Two of these work in each tricycle's parking brake, so we need 800 a year. The part stands upright in a brake rod and carries a small roller, which a slotted lever draws in against a spring.

Heights from the rod's underside:
- 0 to 8 mm: the rod, with a reamed 3.5 H7 hole right through.
- 8.5 to 11.5 mm: a fixed plate, whose 4.6 mm slot guides your part.
- From 11.8 mm: a bought bronze bush as roller, 4 mm bore, 8 mm outside, 4 mm long. It must turn freely and not climb off. The lever's window round it is 8.7 mm wide at its narrowest.
- 19 mm: the footboard.

Forcing the lever against its end puts 300 N across the roller. It must go in from above in one stroke, with no loose nut or clip. Oil and some grit.

With no nut or clip, the pin has to hold by its fit alone. Its spigot is 3.525 mm, held to ± 0.006, so it is 0.007 to 0.031 mm tight in the rod's hole. A 0.3 mm lead starts it straight, and a shoulder at 8 mm stops it on the rod.

Above that, a 3.95 mm journal runs through the slot and inside the bronze bush. A 6 mm head at 16 mm keeps the roller on, 0.2 mm above it, and passes inside the lever's window. The top is at 17.5 mm, 1.5 mm under the footboard.

The 300 N act 3.8 mm above the plate's middle: 1,140 Nmm on 6.05 mm³, or about 190 MPa, which cold-drawn free-cutting steel bears. That steel suits a small part turned in one chucking, where spigot and journal come out in line. Blackening adds almost nothing to the fits, unlike zinc.

The part in FreeCAD (millimetres):

```python
"""Cam pin. Its shoulder sits on the rod; its journal slides in the fixed plate's slot and carries the roller."""

import FreeCAD as App
import Part
from FreeCAD import Vector

ROD_D = 8
PIN_D = 4
PIN_L = 16
PIN_FIT = 0.05
PIN_HOLE = 3.5
PIN_PRESS = 0.025
PIN_LEAD = 0.3
PIN_HEAD_D = 6
PIN_HEAD_T = 1.5

spigot, journal = PIN_HOLE + PIN_PRESS, PIN_D - PIN_FIT

lead = Part.makeCone(spigot / 2 - PIN_LEAD, spigot / 2, PIN_LEAD)
result = lead.multiFuse([
    Part.makeCylinder(spigot / 2, ROD_D - PIN_LEAD, Vector(0, 0, PIN_LEAD)),
    Part.makeCylinder(journal / 2, PIN_L - ROD_D, Vector(0, 0, ROD_D)),
    Part.makeCylinder(PIN_HEAD_D / 2, PIN_HEAD_T, Vector(0, 0, PIN_L)),
]).removeSplitter()

Part.show(result)
```
